Two gearmotors of the same frame size each drive a steel wheel of 48 teeth, module 1.5, 20°, with 8 mm of face, at 54 mm between centres. The same pinion is wanted for both, at a ratio of 2:1. Distances are from the motor's mounting face.

- The motor shaft is 10 mm in diameter and 28 long, with a flat 4.5 from its axis that begins at 5.
- On one motor the wheel's teeth lie from 5.9 to 13.9; on the other from 19.1 to 27.1.
- The heavier drive stalls at 5.5 N m and may be reversed to clear a jam.
- It must be possible to take the pinion off again for repair.
- Greased, in a closed box, at up to about 200 rpm.
- 2,000 a year.

A 2:1 ratio with a 48-tooth wheel gives 24 teeth of module 1.5, with a pitch radius of 18 mm. At stall the tooth force is 5.5 / 0.018 = 306 N. Over 8 mm of face that is 306 / (8 × 1.5 × 0.34) = 75 MPa at the root, beyond a plastic gear but easy for C45 without hardening.

The teeth are 9 mm wide, so they cover the wheel's 8 mm even if the pinion sits half a millimetre off.

The wheel lies close to one motor and far from the other. So the hub, 20 mm across, stands out on one side only, and the pinion is put on either way round. It is 20 mm long in all. The M4 set screw, 15 mm from the toothed end, meets the shaft's flat in both positions.

The bore is broached with a flat that takes the torque in both directions; the screw only stops the pinion from sliding. It is turned from bar, hobbed and blackened.

The part in build123d (millimetres):

```python
"""Coarse pinion. z = 0 is its toothed end, which lies 5.4 from the mounting face on one motor and, turned round, 27.6 on the other."""

import math
from build123d import *

COARSE = 1.5
PINION_L = 20
PINION_FACE = 9
MOTOR_FLAT = 0.5
BROACHED = -0.03  # a steel gear's bore is so much closer, a side, than the plain D-bore
COARSE_PINION_TEETH = 24


def polar(origin, radius, angle):
    return origin[0] + radius * math.cos(math.radians(angle)), origin[1] + radius * math.sin(math.radians(angle))


def level(z):
    return Plane.XY.offset(z)


def across(x):
    """Sketches in (y, z), facing +x."""
    return Plane.YZ.offset(x)


def outline(*points):
    """A polygon; a third number rounds that corner."""
    with BuildSketch() as sketch:
        with BuildLine():
            Polyline([p[:2] for p in points], close=True)
        make_face()
        for p in points:
            if len(p) > 2:
                fillet(sketch.vertices().sort_by_distance((p[0], p[1], 0))[0], p[2])
    return sketch.sketch


def d_bore(grow=0, depth=1):
    """The bore for a 10 mm shaft with a flat towards +x."""
    with BuildSketch() as sketch:
        Circle(5.05 + grow)
        with Locations((10.05 - depth + grow, 0)):
            Rectangle(10, 20, mode=Mode.SUBTRACT)
    return sketch.sketch


def prism(plane, sketch, length, mode=Mode.ADD):
    extrude(plane * sketch, length, dir=plane.z_dir, mode=mode)


def holes(plane, points, d, depth=None):
    with Locations(plane):
        with Locations(*points):
            Hole(d / 2, depth)


def turned(*points, mode=Mode.ADD):
    """Revolves (radius, z) points about z; a third number rounds that corner."""
    revolve(Plane.XZ * outline(*points), Axis.Z, mode=mode)


def teeth(module, count, phase=0, backlash=0.12):
    """Involute teeth of 20 degrees; the first stands phase pitches from +x."""
    pitch = module * count / 2
    base, root, tip = pitch * math.cos(math.radians(20)), pitch - 1.25 * module, pitch + module

    def half(r):
        a = math.acos(min(1, base / r))
        return math.degrees((math.pi * module / 2 - backlash) / (2 * pitch) + math.tan(math.radians(20)) - math.radians(20) - math.tan(a) + a)

    edges, flank = [], (root, (max(base, root) + tip) / 2 - 0.15 * module, tip)
    for k in range(count):
        a = (k + phase) * 360 / count
        up, down = ([polar((0, 0), r, a + s * half(r)) for r in flank] for s in (-1, 1))
        edges += [Edge.make_three_point_arc(*up), Edge.make_line(up[2], down[2]), Edge.make_three_point_arc(*down[::-1]), Edge.make_line(down[0], polar((0, 0), root, a + 360 / count - half(root)))]
    return Face(Wire(edges))


PINION_SCREW = 15
module = COARSE
count = COARSE_PINION_TEETH

with BuildPart() as gear:
    turned((0, PINION_FACE), (10, PINION_FACE), (10, PINION_L - 0.5), (9.5, PINION_L), (0, PINION_L))
    holes(across(8), [(0, PINION_SCREW)], 4, 5)
    prism(level(0), teeth(module, count, 0, 0.06), PINION_FACE)
    turned((0, 0), (5.4, 0), (4.4, 1), (4.4, PINION_L - 1), (5.4, PINION_L), (0, PINION_L), mode=Mode.SUBTRACT)
    prism(level(0), d_bore(BROACHED, MOTOR_FLAT), PINION_L, Mode.SUBTRACT)

result = gear.part
```
